The rear leaf springs of a tractor hang below its axle tube, and this part ties each spring to the tube. Two serve each spring. Heights count from the tube's axis.

- The tube is 90 mm thick. The part passes over it.
- Below lie the spring pack and a clamp plate, whose underside is 156 mm down. The plate's holes are 17.5 mm wide, 53 mm ahead of and behind the axis.
- Standard nuts tighten it from below. At most 30 mm may stand out under the plate.
- At full travel the frame comes down to 65 mm above the axis.
- Each leg carries up to 30 kN: a quarter of the spring's 34 kN at full bump, plus 21 kN from half the drive torque (4.4 kN m over 106 mm, on two legs).
- Road spray and grit. We use 240 a year.

A round bar bent over the tube is the simplest tie: it needs no lugs and pulls straight on both nuts. The frame leaves 65 mm above the axis and the tube takes 45, so the bar must be thinner than 20 mm. A 16 mm bar tops out at 61 mm, suits the 17.5 mm holes and takes M16 nuts.

The arch has a 53 mm radius at the bar's centre. It lies on the tube all the way round, and its legs come down in line with the holes.

The legs reach 176 mm below the axis, 20 mm past the clamp plate. A nut of 14.8 mm then has about 5 mm of thread to spare.

At 30 kN, the 157 mm² of an M16 thread sees 191 MPa. The nuts must be tightened well above that load to keep the joint shut, so I use 42CrMo4, bent soft, then quenched and tempered to 34 HRC. Zinc plating protects the threads.

The model, in CadQuery:

```python
"""U-bolt."""

import cadquery as cq

SIDES = (-1, 1)
TUBE_D = 90
REAR_SPRING = dict(half=370, width=60, leaves=10, leaf=7, camber=55)
REAR_SEAT_Z = -70
U_BOLT_D = 16
CLAMP_T = 16

REAR_PACK = REAR_SPRING["leaves"] * REAR_SPRING["leaf"]
U_BOLT_R = (TUBE_D + U_BOLT_D) / 2
U_BOLT_LEG = -REAR_SEAT_Z + REAR_PACK + CLAMP_T + 20

legs = (
    cq.Workplane("XY")
    .pushPoints([(side * U_BOLT_R, 0) for side in SIDES])
    .circle(U_BOLT_D / 2)
    .extrude(-U_BOLT_LEG)
)

bolt = (
    cq.Workplane("XY")
    .moveTo(U_BOLT_R, 0)
    .circle(U_BOLT_D / 2)
    .revolve(180, (0, 0, 0), (0, -1, 0))
    .union(legs)
)

result = bolt
```
